Please design the roller that carries the machine on the inside of its rubber track. The datum is the middle of its fixed axle.

- Track: its running face is 50 mm below the axis. Two rows of guide horns stand on it, 14 to 26 mm either side of the middle and 22 mm high.
- Axle: shoulders 34 mm either side of the middle locate two 6204 bearings (47 outside, 14 wide). A 47 × 7 lip seal goes outside each.
- Track beam: its walls are 62 mm either side of the middle.

On a ridge one roller can carry half the loaded machine, 4.6 kN. It runs in mud and grit and never gets greased. We need 2,400 a year.

Grit grinds the running faces all day, so I want thick, cheap metal that turns well: cast iron, sand cast and then turned.

The horns divide the roller into two treads, 100 mm across and 30 wide. Between them the groove is 56 wide and 53 across, which leaves 2 mm beside the horns and 1.5 mm over their tips. Each tread lies over its own bearing, so the 4.6 kN goes almost straight to the axle and the 6.5 mm wall of the waist carries little.

The outer rings turn with the roller, so they need a press fit: the seats are bored 46.98. Each is 24 deep and takes the bearing with its seal outside it. At 116 long, the roller clears the beam by 4 mm a side. The treads' edges are broken 2 mm so that they don't cut the rubber.

The model, in FreeCAD:

```python
"""Roller."""

import math
import FreeCAD as App
import Part
from FreeCAD import Vector

TIGHT_SEAT = 46.98  # for the outer ring of a 6204 that turns (N7)
HORN_H = 22
HORN_X = (14, 26)
ROLLER_R = 50
WHEEL_W = 116
WHEEL_SEAT = 34


def spun(*points):
    """The half section (radius, z) of a turned piece."""
    corners = [Vector(r, 0, z) for r, z in points]
    return Part.Face(Part.makePolygon(corners + corners[:1]))


def steps(*lengths, edge=0.5):
    """One side of a half section from steps (diameter, z from, z to), upward, with a cone where they leave a gap; outer corners are broken by edge (negative in a bore)."""
    points, inward = [], math.copysign(1, edge)
    for k, (d, z0, z1) in enumerate(lengths):
        below, above = (inward * (d - lengths[n][0]) > 2.5 * abs(edge) if 0 <= n < len(lengths) else True for n in (k - 1, k + 1))
        points += [(d / 2 - edge, z0), (d / 2, z0 + abs(edge))] if below else [(d / 2, z0)]
        points += [(d / 2, z1 - abs(edge)), (d / 2 - edge, z1)] if above else [(d / 2, z1)]
    return points


radius = ROLLER_R

half, waist, horn = WHEEL_W / 2, radius - HORN_H - 1.5, HORN_X[1] + 2
bore = steps((TIGHT_SEAT, -half, -WHEEL_SEAT), (40, -WHEEL_SEAT, WHEEL_SEAT), (TIGHT_SEAT, WHEEL_SEAT, half), edge=-0.5)
section = spun(*steps((2 * radius, -half, -horn), (2 * waist, -horn, horn), (2 * radius, horn, half), edge=2), *bore[::-1])
part = section.revolve(Vector(0, 0, 0), Vector(0, 0, 1), 360)

result = part
Part.show(result)
```
